This part holds a 21 g lithium pack above a controller card. Datum: x from the card's centreline, y from its end, z from the bench.

- Board: z 3 to 4.6, 66 wide, covered in small parts. Notches 5.6 wide: floors at x = -31 (y 13.4 and 35.2) and x = 31 (y 20.4); one in the end at x = -2.2, 1.4 deep.
- Pack: x -22.1 to 27.5, y 4.6 to 40, z 10.2 to 17.4, its long edges rounded 0.9. Leads leave its front right corner, which is cut away beyond x = 23 up to y = 15.8, for a header at x = 8.7, mouth at y = 2.2, top at z = 7.5.
- Heat sink from y = 42.2, top at z = 27.6; right of x = 17.15 it is bare above z = 11.2 as far as y = 50.9, round a 5 mm pin head at (22.2, 44.8).

Air flows along x; hinder it from escaping over the pack. The pack is changed by finger, without tools. Shock pulls it with 6 N. Surroundings reach 60 °C; the material must be flame-retardant. 200,000 a year.

Hooks, latches and tray in one piece mean injection moulding, in PC-ABS V0, with 1.3 walls and a 1.2 floor. The floor's underside is at z = 8.8, above the header, and feet stand on the board.

Two left legs and one right leg hook 0.7 under the board, with 0.2 play. The left pair goes on first and the right leg snaps over. Braces 2.4 deep under the floor stiffen that leg against spreading. A tab stands in the end notch.

Two fixed lips overlap the pack by 1.2, and a latch in each long wall by 1.2 and 1.1. Of the latches' overlap only 0.3 and 0.2 bear on the pack's flat top; the rest lies over its rounded edges. Each latch stands on a fork of the floor rooted behind its barb, so an upward pull draws it shut. A floor leaf set 0.5 into the pack's space stops rattle, though it will relax in heat.

A hood guides the leads. Five blades rise to z = 27.6; edge-on to the air, they alone would close only some 7 of the 42 between the card's end and the heat sink, which is too little. So a wall across the air joins them along the tray's left edge, from y = 3 to 39.3 and as high as they are; its 1.3 narrows with the draft to 0.9 at the top. It closes 36 of the 42 and leaves some 3 open at each end. Windows under the lips and over the hooks let the mould open straight.

The part in FreeCAD (millimetres):

```python
"""Battery carrier."""

import FreeCAD as App
import Part
from FreeCAD import Vector
from math import radians, tan

BOARD_T = 1.6
UNDER = 3  # the board's underside, above the bench
TOP = UNDER + BOARD_T
LEFT_LEGS, RIGHT_LEG = (13.4, 35.2), 20.4
TAB_X = -2.2
PINS = [(22.2, 44.8), (-17.9, 71.7)]
SNAP_PLAY = 0.2  # between the board and each moulded hook
CHIP_H = 2.8
PAD_T = 0.5
SINK_Z = TOP + CHIP_H + PAD_T
SINK_H = 19.7
BASE_T = 3.3
SPRING_Z = SINK_Z + BASE_T
HEAD_D = 5
DRAFT, SHUT_OFF, WALL, FLOOR_T = 0.6, 3, 1.3, 1.2
PARTING = 8.8
FLOOR = PARTING + FLOOR_T
LEFT, RIGHT, FRONT, BACK = -23.8, 32.5, 3, 41.6
HIGH, LOW, FRONT_LOW, SKIRT = 19.2, 17.2, 15.2, 7
RIM = WALL - (HIGH - PARTING) * tan(radians(DRAFT))
SLOPE, TRAY_R, INSIDE_R = (-15.5, -5.5), 1.2, 0.35
BAFFLE_X, BAFFLE_TOP, BAFFLES = -29.8, SINK_Z + SINK_H, (FRONT, 6.9, 19.8, 24.6, 29.4)
BAFFLE_T, BAFFLE_TIP = 2, 1.2  # each tapers on its rear face
SHELF, SHELVES = 18.2, [BAFFLES[0:2], BAFFLES[2:4], BAFFLES[3:5]]  # between the baffles' roots
DECK_X, DECKS = -29.9, [(BAFFLES[1], 17.7), (BAFFLES[4], 39.3)]
LEG_W, LEG_END, HOOK_X, HOOK_Z, FOOT_W, WING_W = 4.6, 0.5, 30.3, UNDER - SNAP_PLAY, 7.6, 13.4
RAMP_X, RAMP_GROOVE = 31.8, 1
POSTS, POST_W = [(26, 12), (27, 40)], 1.2
LIPS, LIP_W, LIP_X = (14.4, 31.4), 4.8, -20.9
LATCH_W, LATCH_T, BARB_WIDTH, FRONT_LATCH, BACK_LATCH = 4.6, 1.6, 3, 4.1, 19.5
LATCHES = {"front latch": (FRONT_LATCH, FRONT, 1, 2.8), "back latch": (BACK_LATCH, BACK, -1, 2.7)}  # x, y, inward, barb's reach
FORK_W, FORK_GAP, FORK_L, FORK_Z, SLIT = 7.4, 4, 6.5, 8.4, 1
STOP_Y, STOP_TOP, PIN_ROOM = 1.05, 14.5, 1.4  # the front latch bends as far as a stop on the hood, the back one as far as the push pin
LEAF_X, LEAF_W, PIP_W, PRELOAD = (-1.5, 10), 8, 2, 0.5  # a leaf of the floor lifts the pack against lips and barbs
WALL_END = FRONT_LATCH - FORK_W / 2 - SLIT
HOOD_X, HOOD_W, HOOD_Y, HOOD_TOP, HOOD_LIP = 11.4, 5.2, -4, 16.3, 12.4
HOOD_T, HOOD_ROOF = 1.9, 1.7  # its post and roof
KEEL_END, KEEL_Z = 11, 7.8  # ribs under the hood's root
TAB_W, TAB_TOP = 8.6, 11.5
RIBS, RIB_T, RIB_X, RIB_FOOT = (16.6, 29.6), 0.9, 29.6, 28
BRACE_Z, BRACE_OFF = 6.4, 3.6
BRACES = [(21, RIGHT - 0.5, RIGHT_LEG - BRACE_OFF), (11, RIGHT - 0.5, RIGHT_LEG + BRACE_OFF), (-18, 28, 28)]
PACK_Y = (4.6, 40)
PACK_T = 7.2
PACK_Z = FLOOR + 0.2
LIP_Z, LEAF_Y = PACK_Z + PACK_T, sum(PACK_Y) / 2


def frustum(base, tip):
    """A flat-sided block between two level rectangles, each given as (x0, x1, y0, y1, z)."""
    low, high = sorted((base, tip), key=lambda section: section[4])
    x0, x1, y0, y1, z0 = low
    u0, u1, v0, v1, z1 = high
    # a wedge grows along y, so it is made lying down and then stood up
    wedge = Part.makeWedge(x0, z0, -y1, -v1, u0, x1, z1, -y0, -v0, u1)
    return wedge.rotated(Vector(0, 0, 0), Vector(1, 0, 0), 90)


def drafted(x0, x1, y0, y1, z0, z1):
    """A moulded block that narrows from z0 toward z1."""
    (x0, x1), (y0, y1) = sorted((x0, x1)), sorted((y0, y1))
    inset = abs(z1 - z0) * tan(radians(DRAFT))
    return frustum((x0, x1, y0, y1, z0), (x0 + inset, x1 - inset, y0 + inset, y1 - inset, z1))


def prism(place, corners, start, end):
    """An outline of (u, v) or (u, v, radius) corners, extruded from start to end. place(u, v, w) gives the point in space."""
    points = [place(c[0], c[1], start) for c in corners]
    solid = Part.Face(Part.makePolygon([*points, points[0]])).extrude(place(0, 0, end - start))
    for u, v, r in (c for c in corners if len(c) == 3):
        middle = place(u, v, (start + end) / 2)
        edge = min(solid.Edges, key=lambda e: e.CenterOfMass.distanceToPoint(middle))
        solid = solid.makeFillet(r, [edge])
    return solid


def along_x(corners, x0, x1):
    return prism(lambda u, v, w: Vector(w, u, v), corners, x0, x1)


def along_y(corners, y0, y1):
    return prism(lambda u, v, w: Vector(u, w, v), corners, y0, y1)


def blade(x0, x1, y0, y1, z0, z1, wall=""):
    """Steel that passes through the other half, by the sizes of its tip at z1. Its sides are shut-offs, but for those that form a wall."""
    grow = {side: abs(z1 - z0) * tan(radians(DRAFT if side in wall else SHUT_OFF)) for side in ("-x", "+x", "-y", "+y")}
    (x0, x1), (y0, y1) = sorted((x0, x1)), sorted((y0, y1))
    base = (x0 - grow["-x"], x1 + grow["+x"], y0 - grow["-y"], y1 + grow["+y"], z0)
    return frustum(base, (x0, x1, y0, y1, z1))


def about(middle, width):
    return middle - width / 2, middle + width / 2


def room(x0, x1, y0, y1):
    """A hollow from the tray's rim down to its floor, with rounded inside corners."""
    block = drafted(x0, x1, y0, y1, HIGH, FLOOR)
    return block.makeFillet(INSIDE_R, [e for e in block.Edges if e.CenterOfMass.z < HIGH - 1])


def carrier_pockets():
    """What opens downward: decks, shelves, hood, the slits round the leaf, the forks' gaps, and the floor's windows under lips and latches."""
    inside, hood, (tip, root), sides = WALL - 0.1, about(HOOD_X, HOOD_W + 1), LEAF_X, about(LEAF_Y, LEAF_W + SLIT)
    return [*(drafted(DECK_X + WALL, LEFT, y0 + WALL, y1 - WALL, PARTING, HIGH - FLOOR_T) for y0, y1 in DECKS),
            *(drafted(DECK_X + WALL, LEFT, y0 + WALL, y1, PARTING, SHELF - FLOOR_T) for y0, y1 in SHELVES),
            blade(*hood, HOOD_Y + WALL, STOP_Y + 0.08, PARTING, HOOD_TOP - HOOD_ROOF, "-y +y"),
            blade(HOOD_X - HOOD_W / 2 + HOOD_T, hood[1], 0, FRONT + WALL - HOOD_T, PARTING, HOOD_TOP - HOOD_ROOF, "-x +y"),
            blade(*hood, HOOD_Y - 1, HOOD_Y + 2, PARTING, HOOD_LIP),
            *(drafted(tip - SLIT, root, *about(y, SLIT), PARTING, FLOOR) for y in sides),
            drafted(tip - SLIT, tip, *sides, PARTING, FLOOR),
            *(blade(LEFT + inside, LIP_X + 0.1, *about(y, LIP_W + 0.2), PARTING, LIP_Z, "-x") for y in LIPS),
            *(drafted(*about(x, FORK_GAP), y + s * LATCH_T, y + s * FORK_L, PARTING, FLOOR) for x, y, s, _ in LATCHES.values()),
            *(blade(*about(x, BARB_WIDTH + 0.1), y + s * (LATCH_T - 0.1), y + s * (reach + 0.1), PARTING, LIP_Z, "-y" if s > 0 else "+y")
              for x, y, s, reach in LATCHES.values())]


def carrier_windows():
    """What opens upward, over the three hooks."""
    tip, leg = HOOK_X - 0.05, RIGHT - WALL - 0.06
    return [blade(tip, leg, *about(RIGHT_LEG, LEG_W + 0.1), FLOOR + INSIDE_R, HOOK_Z, "+x"),
            *(blade(-tip, -leg, *about(y, LEG_W + 0.1), PARTING, HOOK_Z, "-x") for y in LEFT_LEGS)]


def latch(x, y, s, reach):
    """An arm on the end of its fork, with a barb over the pack."""
    barb = [(0.9, LIP_Z), (reach, LIP_Z), (reach, LIP_Z + 0.3), (LATCH_T, HIGH), (0.9, HIGH)]
    pin_room = Part.makeCone(HEAD_D / 2 + PIN_ROOM - 0.1, HEAD_D / 2 + PIN_ROOM, HIGH - SPRING_Z, Vector(*PINS[0], SPRING_Z))
    return (
        drafted(*about(x, FORK_W), y, y + s * (FORK_L + 0.5), PARTING, FLOOR)
        .fuse(drafted(*about(x, FORK_W), y, y + s * (FORK_L + 3), PARTING, FORK_Z))
        .cut(drafted(*about(x, FORK_GAP), y + s * (LATCH_T - 0.2), y + s * FORK_L, FORK_Z, PARTING))
        .fuse(drafted(*about(x, FORK_W), y, y + s * LATCH_T, PARTING, SPRING_Z))
        .fuse(drafted(*about(x, LATCH_W), y, y + s * LATCH_T, PARTING, HIGH))
        .fuse(along_x([(y + s * u, z) for u, z in barb], *about(x, BARB_WIDTH)))
        .cut(pin_room)
    )


over = BAFFLE_TOP + 1
front = FRONT, FRONT + WALL
slope = lambda low, r: [(SLOPE[0] - 2, over), (SLOPE[0] - 2, HIGH), (SLOPE[0], HIGH, r), (SLOPE[1], low, r)]
hook = lambda s: [(s * HOOK_X, HOOK_Z), (s * HOOK_X, HOOK_Z - 0.4), (s * RAMP_X, LEG_END), (s * (RAMP_X + 0.2), LEG_END), (s * (RAMP_X + 0.2), HOOK_Z)]

# tray: a hollowed block, open at the front for the leads
carrier = drafted(LEFT, RIGHT, FRONT, BACK, PARTING, HIGH)
corner = min(carrier.Edges, key=lambda e: e.CenterOfMass.distanceToPoint(Vector(RIGHT, BACK, LOW)))
carrier = (
    carrier
    .makeFillet(TRAY_R, [corner])
    .cut(room(LEFT + RIM, RIGHT - RIM, FRONT + RIM, BACK - RIM))
    .cut(room(WALL_END, RIGHT - RIM, FRONT - 2, FRONT + 4))
)
for x, y, s, _ in LATCHES.values():  # the walls end clear of each fork, so that no steel is undercut
    carrier = carrier.cut(drafted(*about(x, FORK_W + 2 * SLIT + 0.2), y - s, y + s * (FORK_L + 0.1), HIGH, PARTING))
carrier = (
    carrier
    .cut(along_y([*slope(FRONT_LOW, 5), (WALL_END, FRONT_LOW, 1.2), (WALL_END + 0.3, FRONT_LOW - 3), (WALL_END + 0.3, over)], *front))
    .cut(along_y([*slope(LOW, 5), (RIGHT, LOW), (RIGHT, over)], FRONT, BACK))
    .cut(along_x([(FRONT, FLOOR), (FRONT + 0.15, LOW, 2), (FRONT + 4, LOW), (FRONT + 4, over), (FRONT, over)], RIGHT - WALL, RIGHT))
)
for y in RIBS:
    carrier = carrier.fuse(drafted(RIB_FOOT, RIGHT - 0.5, *about(y, RIB_T), PARTING, LOW))
    carrier = carrier.cut(along_y([(RIB_X, LOW), (RIB_FOOT, LOW - 4), (RIB_FOOT, LOW)], *about(y, RIB_T)))

# two fixed lips, and a springy latch in each long wall
for y in LIPS:
    carrier = carrier.fuse(drafted(LEFT + 0.5, LIP_X, *about(y, LIP_W), LIP_Z, HIGH))
    carrier = carrier.cut(drafted(LEFT + WALL - 0.3, LIP_X + 1, *about(y, LIP_W - 1.8), HIGH, HIGH - 0.8))
for x, y, s, reach in LATCHES.values():
    carrier = carrier.fuse(latch(x, y, s, reach))
carrier = (
    carrier
    .cut(drafted(*about(BACK_LATCH - 0.3, LATCH_W - 2), BACK - 2, BACK - 1, HIGH, HIGH - 0.9))
    .fuse(drafted(FRONT_LATCH, FRONT_LATCH + FORK_W / 2, FRONT, FRONT + LATCH_T, PARTING, STOP_TOP))  # the shoulder that meets the stop
    .fuse(drafted(LEAF_X[0] + 0.1, LEAF_X[0] + PIP_W, *about(LEAF_Y, LEAF_W - 0.2), FLOOR, PACK_Z + PRELOAD))
)

# air baffles, and the two decks that carry the left legs
for y0, y1 in SHELVES:
    carrier = carrier.fuse(drafted(BAFFLE_X, LEFT + 0.5, y0, y1 + WALL, PARTING, SHELF))
for y in BAFFLES:
    carrier = carrier.fuse(drafted(BAFFLE_X, LEFT + 0.3, y, y + BAFFLE_T, PARTING, BAFFLE_TOP))
    carrier = carrier.cut(along_x([(y + BAFFLE_T, HIGH), (y + BAFFLE_T, BAFFLE_TOP), (y + BAFFLE_TIP, BAFFLE_TOP)], BAFFLE_X, LEFT + 0.3))
for y0, y1 in DECKS:
    carrier = carrier.fuse(drafted(DECK_X, LEFT + 0.5, y0, y1, PARTING, HIGH))
# the wall across the air, which joins the baffles
carrier = carrier.fuse(drafted(LEFT + 0.5 - WALL, LEFT + 0.5, FRONT, DECKS[-1][1], PARTING, BAFFLE_TOP))

# hood over the leads
carrier = (
    carrier
    .fuse(drafted(*about(HOOD_X, HOOD_W), HOOD_Y, FRONT + WALL, PARTING, HOOD_TOP))
    .fuse(drafted(HOOD_X - HOOD_W / 2, HOOD_X, STOP_Y, FRONT, PARTING, HOOD_TOP))
    .fuse(drafted(FRONT_LATCH + LATCH_W / 2, HOOD_X, STOP_Y, STOP_Y + WALL, PARTING, STOP_TOP))
)
for pocket in carrier_pockets():
    carrier = carrier.cut(pocket)
for x in about(HOOD_X, HOOD_W - WALL - 0.2):
    carrier = carrier.fuse(drafted(*about(x, WALL), FRONT + WALL - HOOD_T, KEEL_END, PARTING, KEEL_Z))

# skirt, and the tab in the board's end notch
carrier = carrier.fuse(drafted(BAFFLE_X, WALL_END, *front, PARTING, SKIRT))
carrier = carrier.fuse(drafted(TAB_X - TAB_W / 2, WALL_END, 0, FRONT + 0.5, PARTING, FLOOR - 0.2))
for width, z in ((TAB_W, TAB_TOP), (TAB_W, TOP), (LEG_W, UNDER)):
    carrier = carrier.fuse(drafted(*about(TAB_X, width), 0, WALL, PARTING, z))

# legs, feet and hooks
for y in LEFT_LEGS:
    carrier = carrier.fuse(drafted(-RIGHT, DECK_X + WALL, *about(y, FOOT_W), PARTING, TOP))
carrier = carrier.fuse(drafted(RIGHT - WALL - 0.1, RIGHT, *about(RIGHT_LEG, WING_W), PARTING, TOP))
for s in (-1, 1):
    wing = [(LEG_W / 2, TOP), (WING_W / 2, TOP + 2.5), (WING_W / 2, TOP)]
    carrier = carrier.cut(along_x([(RIGHT_LEG + s * u, z) for u, z in wing], RIGHT - 2, RIGHT))
for s, y in ((1, RIGHT_LEG), *((-1, y) for y in LEFT_LEGS)):
    carrier = (
        carrier
        .fuse(drafted(s * (RIGHT - WALL - 0.2), s * RIGHT, *about(y, LEG_W), PARTING, LEG_END))
        .cut(along_y([(s * HOOK_X, HOOK_Z - 0.4), (s * RAMP_X, LEG_END), (s * HOOK_X, LEG_END)], *about(y, LEG_W)))
        .fuse(along_y(hook(s), *about(y, LEG_W - 0.4)))
        .cut(drafted(s * HOOK_X, s * (RAMP_X - 0.4), *about(y, RAMP_GROOVE), LEG_END, HOOK_Z - 1))
    )
for x0, x1, y in BRACES:
    carrier = carrier.fuse(drafted(x0, x1, *about(y, RIB_T), PARTING, BRACE_Z))
for x, y in POSTS:
    carrier = carrier.fuse(drafted(*about(x, POST_W), *about(y, 2 * POST_W), PARTING, TOP))
for window in carrier_windows():
    carrier = carrier.cut(window)

result = carrier.removeSplitter()
Part.show(result)
```
